- Carries a solenoid's winding, guides its plunger and anchors its leads. Datum: the bobbin's rear face, coil axis.
- Frame: 25.5 long inside, legs 17 apart, 15.9 high. The coil must not turn in it.
- Pole piece: enters from the rear to 5.8, 6.19 tapering to 6.1 in diameter.
- Plunger: 6 in diameter, slides from the front; its rear end moves between 6.0 and 16.3. 250,000 cycles, dry.
- End plate: rear face at 25.3, 1.5 thick, hole 8; it locates the front end.
- Winding: 2,090 turns, 0.18 over the enamel, up to 14.2 across.
- Two leads of 1.4, 2 apart, leave rearward 8.1 from the axis, 47° from straight down, to the left seen from the rear, through a corner window in the 1.5 mm wall. The window takes away the whole corner from 3.5 beside the axis and 3 below it. A crimped band, 4 x 2, sits on them in front; a pull of 30 N must stop there.
- Up to 100 °C. Yearly need: 100,000.

Insulation, bearing and strain relief can be one moulding. PA6-GF30 stands the heat and stays stiff in thin walls.

The bore is 6.2, 0.2 over the plunger, and has no draft from 5.3 forward, so the play is the same over the stroke. Behind that it opens slightly for the pole piece. A 0.8 wall makes the tube 7.8 across. With flanges of 0.9 there is 23.5 mm for the wire, which fills about 73 per cent of the space.

A sleeve 7.8 in diameter and 1.4 long enters the end plate. The front flange, 16.6 wide, keys the coil between the legs. The rear flange is round, 15 across, with an ear toward the corner. Its two 1.5 holes pass the leads but not the band, and a grommet 1.5 long keeps the jackets off the steel.

The flanges' inner faces have 0.5° of draft, so the two mould halves part across the winding space.

The model, in CadQuery:

```python
"""Bobbin. Spool of the coil and bearing of the plunger; its sleeve centres it in the end plate, and its ear holds the leads."""

import math
import cadquery as cq

SHEET = 1.5
FRAME_LENGTH = 29.5
FRAME_WIDTH = 20
INSIDE_WIDTH = FRAME_WIDTH - 2 * SHEET
PRONG_PROUD = 1                 # prongs beyond the end plate
PLATE_FRONT = FRAME_LENGTH - PRONG_PROUD
PLATE_BACK = PLATE_FRONT - SHEET
PLATE_HOLE = 8
SHOULDER_X = 7.5                # of the pole piece
PLUNGER_D = 6
LEAD_IN = 0.3
BOBBIN_X = SHEET + 0.2          # end play, so that the end plate seats in its notches
BOBBIN_LENGTH = PLATE_BACK - BOBBIN_X
BOBBIN_BORE = PLUNGER_D + 0.2   # the plunger's bearing: 20 long closed, 10 at rest
BEARING_START = SHOULDER_X - BOBBIN_X - 0.5     # straight from here to the front; behind it the seat of the pole piece has draft
BOBBIN_WALL = 0.8
TUBE_D = BOBBIN_BORE + 2 * BOBBIN_WALL
SLEEVE_D = PLATE_HOLE - 0.2
SLEEVE_CHAMFER = 0.2
ROOT_RADIUS = 0.4               # between tube and flanges
FLANGE = 0.9
REAR_FLANGE_D = 15
FRONT_FLANGE_WIDTH = INSIDE_WIDTH - 0.4     # keys the coil between the legs
FRONT_FLANGE_HEIGHT = 15
FLANGE_CORNER = 0.8
SLEEVE_LENGTH = SHEET - 0.1
DRAFT = 0.5
DRAFT_SLOPE = math.tan(math.radians(DRAFT))
LEAD_D = 1.4                    # UL1569, 24 AWG, 105 C like the coil that it lies on
LEAD_SPACING = 2
LEAD_ANGLE = 47                 # from straight down: in the far lower corner, inside the frame and away from the mounting screws
LEAD_RADIUS = 8.1               # from the centre line
LEAD_PLACES = [(side * LEAD_SPACING / 2, -LEAD_RADIUS) for side in (1, -1)]       # before the turn by LEAD_ANGLE
LEAD_HOLE = LEAD_D + 0.1        # through the ear of the rear flange
GROMMET_D = LEAD_HOLE + 2 * BOBBIN_WALL     # on the ear: takes the leads through the frame's window
GROMMET_LENGTH = SHEET
EAR_ROOT_WIDTH = 10
POCKET_ROOT = 4                 # from the centre line


def bore_radius(x):
    """Of the bobbin, x from its rear face."""
    return BOBBIN_BORE / 2 + max(BEARING_START - x, 0) * DRAFT_SLOPE


def winding_space(reach):
    """(x, z) of the room between the flanges, whose inner faces have draft from the parting plane."""
    near, far = FLANGE - reach * DRAFT_SLOPE, BOBBIN_LENGTH - FLANGE + reach * DRAFT_SLOPE
    return [(FLANGE, 0), (near, -reach), (far, -reach), (BOBBIN_LENGTH - FLANGE, 0), (far, reach), (near, reach)]


high = FRONT_FLANGE_HEIGHT / 2
lean, end = high * DRAFT_SLOPE, BOBBIN_LENGTH + SLEEVE_LENGTH
corner = cq.Workplane("YZ").transformed(rotate=(0, 0, LEAD_ANGLE))
bobbin = corner.circle(REAR_FLANGE_D / 2).extrude(FLANGE)
ear = (
    corner.polyline([(EAR_ROOT_WIDTH / 2, -POCKET_ROOT), (-EAR_ROOT_WIDTH / 2, -POCKET_ROOT)]
                    + [(side * (LEAD_SPACING + GROMMET_D) / 2, -LEAD_RADIUS) for side in (-1, 1)])
    .close()
    .extrude(FLANGE)
)
# grommet and holes for the leads
grommet = (
    corner.workplane(offset=-GROMMET_LENGTH)
    .pushPoints([(0, -LEAD_RADIUS)])
    .slot2D(LEAD_SPACING + GROMMET_D, GROMMET_D)
    .extrude(GROMMET_LENGTH + FLANGE)
)
lead_holes = (
    corner.workplane(offset=-GROMMET_LENGTH)
    .pushPoints(LEAD_PLACES)
    .circle(LEAD_HOLE / 2)
    .extrude(GROMMET_LENGTH + FLANGE)
)
bobbin = bobbin.union(ear).union(grommet).cut(lead_holes)

wide = FRONT_FLANGE_WIDTH / 2
flange = (
    cq.Workplane("YZ", origin=(BOBBIN_LENGTH - FLANGE, 0, 0))
    .polyline([(wide, 0), (wide - lean, high), (lean - wide, high), (-wide, 0), (lean - wide, -high), (wide - lean, -high)])
    .close()
    .extrude(FLANGE)
    .edges("|X").edges(">Z or <Z").fillet(FLANGE_CORNER)
)
winding = cq.Workplane("XZ").polyline(winding_space(2 * high)).close().extrude(FRONT_FLANGE_WIDTH, both=True)
bobbin = bobbin.union(flange).cut(winding)

# tube and sleeve; the tube's ends rise into the flanges with a round root
hub = REAR_FLANGE_D / 3
front_root, rear_root = BOBBIN_LENGTH - FLANGE + lean, FLANGE - lean
tube = (
    cq.Workplane("XY")
    .moveTo(0, 0)
    .lineTo(end, 0)
    .lineTo(end, SLEEVE_D / 2 - SLEEVE_CHAMFER)
    .lineTo(end - SLEEVE_CHAMFER, SLEEVE_D / 2)
    .lineTo(BOBBIN_LENGTH, SLEEVE_D / 2)
    .lineTo(BOBBIN_LENGTH, hub)
    .lineTo(front_root, hub)
    .lineTo(front_root, TUBE_D / 2 + ROOT_RADIUS)
    .tangentArcPoint((-ROOT_RADIUS, -ROOT_RADIUS))
    .lineTo(rear_root + ROOT_RADIUS, TUBE_D / 2)
    .tangentArcPoint((-ROOT_RADIUS, ROOT_RADIUS))
    .lineTo(rear_root, hub)
    .lineTo(0, hub)
    .close()
    .revolve(360, (0, 0, 0), (1, 0, 0))
)
# the bore, with a lead-in at each end
bore = (
    cq.Workplane("XY")
    .polyline([(0, 0), (end, 0), (end, BOBBIN_BORE / 2 + LEAD_IN)]
              + [(x, bore_radius(x)) for x in (end - LEAD_IN, BEARING_START, LEAD_IN)]
              + [(0, bore_radius(0) + LEAD_IN)])
    .close()
    .revolve(360, (0, 0, 0), (1, 0, 0))
)

result = bobbin.union(tube).cut(bore)
```
